Stacked 209 mm long, these sheets form the main poles of a four-pole DC motor, each leading 10 mWb from a yoke bored to 187 mm to an armature of 120 mm diameter with 31 slots, turning at 1,450 rpm. On the pole's centre line, 80.5 mm from the motor's axis, a bar measuring 12.7 mm radially by 15.875 mm across runs through the stack and, pulled by two M8 screws through the yoke's wall, draws it against the yoke; a taped field coil with an opening 42 mm wide sits round the pole, its flat inner face 65 mm from the axis, and must be kept from moving inward. About 157,000 sheets are needed a year, besides the notched ones, twelve to a pole, that let the screws through to the bar.

Slots passing at 31 × 1,450/60 = 750 Hz make the flux ripple at the pole face, which would heat a solid shoe. The pole is therefore split into sheets. The main flux is steady, so plain 1.9 mm DC01 strip will do, and the yearly number pays for a stamping tool.

The body is 40 mm wide: 10 mWb over 40 × 209 mm is 1.2 T. The shoe widens to 65 mm, about 0.7 of the pole pitch, and its flat shoulders, 65 mm from the axis, carry the coil. Its face is struck at 61 mm, for a 1 mm air gap, and the back at 93.5 mm to lie against the yoke.

The window for the bar has 0.15 mm of play, so sheets thread on easily yet stay aligned. It leaves 12 mm of steel on each side and 6.6 mm behind for the bar to pull on. Corners are rounded by 1 mm.

The model, in FreeCAD:

```python
"""Pole sheet."""

import math

import FreeCAD as App
import Part
from FreeCAD import Vector

CLEAR = {3: 3.4, 4: 4.5, 5: 5.5, 6: 6.6, 8: 9}
YOKE_IN = 93.5
CORE_R = 60
POLE_SHEET_T = 1.9
POLE_CORNER = 1
POLE_BORE = CORE_R + 1
POLE_HALF, POLE_SHELF, SHOE_HALF = 20, 65, 32.5  # the shoe covers 0.70 of the pole pitch
POLE_BAR_W, POLE_BAR_H, POLE_BAR_X, POLE_BAR_PLAY = 15.875, 12.7, 80.5, 0.15
notched = False

tip_x = math.sqrt(POLE_BORE**2 - SHOE_HALF**2)
end_x = math.sqrt(YOKE_IN**2 - POLE_HALF**2)
right = [
    Vector(tip_x, -SHOE_HALF, 0),
    Vector(POLE_SHELF, -SHOE_HALF, 0),
    Vector(POLE_SHELF, -POLE_HALF, 0),
    Vector(end_x, -POLE_HALF, 0),
]
left = [Vector(p.x, -p.y, 0) for p in reversed(right)]
outer = Part.Arc(right[-1], Vector(YOKE_IN, 0, 0), left[0]).toShape()
bore = Part.Arc(left[-1], Vector(POLE_BORE, 0, 0), right[0]).toShape()
blank = Part.Wire(Part.makePolygon(right).Edges + [outer] + Part.makePolygon(left).Edges + [bore])
sheet = Part.Face(blank).extrude(Vector(0, 0, POLE_SHEET_T))

bar_h = POLE_BAR_H + POLE_BAR_PLAY
bar_w = POLE_BAR_W + POLE_BAR_PLAY
sheet = sheet.cut(Part.makeBox(bar_h, bar_w, POLE_SHEET_T, Vector(POLE_BAR_X - bar_h / 2, -bar_w / 2, 0)))
if notched:
    sheet = sheet.cut(Part.makeBox(POLE_HALF, CLEAR[8], POLE_SHEET_T, Vector(POLE_BAR_X, -CLEAR[8] / 2, 0)))

corners = [e for e in sheet.Edges if e.BoundBox.ZLength > POLE_SHEET_T / 2]
result = sheet.makeFillet(POLE_CORNER, corners)
Part.show(result)
```
